Three charging bars on a robot's nose need an insulating carrier. They work at 36 V and 20 A, in rain, and rub along a docking station's contacts.

Datum: the centre of the opening in the nose panel, level with the panel's outer face, z outward. The brass bars are 190 x 11 mm and 12 mm thick, horizontal, 18 mm apart, with their front faces at z 22. Each is tapped M4 from behind at its middle and at ±60 mm. At the middle, an 8 mm brass spacer must bear directly on the bar, so that the current's joint never relies on plastic. M4 x 16 screws at ±60 hold the bars.

The panel is 1.5 mm sheet with a 160 x 52 mm opening behind the bars. It offers 4.8 mm holes at ±99 mm on the centre line, for 4.2 x 9.5 tapping screws from behind. Build 200 a year.

Acetal insulates, takes up hardly any water and holds a thread-forming screw, and at 200 a year it is simply milled from plate. The block is 210 x 62 x 12 mm with 7 mm corners, so it covers the panel's opening with 25 mm to spare at each end and 5 mm above and below.

Three grooves, 11.2 mm wide and 2 mm deep, stop the bars from twisting when the station's contacts drag along them. The bars then stand 10 mm proud, with 7 mm between neighbours and a ridge in each gap. The grooves run right through, which keeps the milling to straight passes.

Behind each bar 10 mm of plastic remains, so an M4 x 16 screw reaches 6 mm into the brass. The middle holes are 8.5 mm: the 8 mm spacer passes freely and clamps on metal alone. Two 3.4 mm pilots at ±99 mm, just beyond the middle bar's ends, take the tapping screws.

The part in CadQuery (millimetres):

```python
"""Contact block."""

import cadquery as cq

contact_block = (210, 62, 12)
contact_bar = (190, 11, 12)
contact_pitch = 18
contact_screw_y, block_screw_y, bar_sunk = 60, 99, 2
terminal_d = 8
PILOT = 3.4

bar_places = [(0, k * contact_pitch) for k in (-1, 0, 1)]
contact_screws = [(x, y) for _, y in bar_places for x in (-contact_screw_y, contact_screw_y)]

length, width, t = contact_block
result = (
    cq.Workplane("XY")
    .box(length, width, t, centered=(True, True, False))
    .edges("|Z")
    .fillet(7)
    .faces(">Z")
    .workplane()
    .pushPoints(bar_places)
    .rect(length, contact_bar[1] + 0.2)
    .cutBlind(-bar_sunk)
    .faces("<Z")
    .workplane(origin=(0, 0, 0))
    .pushPoints(contact_screws)
    .hole(4.5)
    .faces("<Z")
    .workplane(origin=(0, 0, 0))
    .pushPoints(bar_places)
    .hole(terminal_d + 0.5)
    .faces("<Z")
    .workplane(origin=(0, 0, 0))
    .pushPoints([(-block_screw_y, 0), (block_screw_y, 0)])
    .hole(PILOT)
)
```
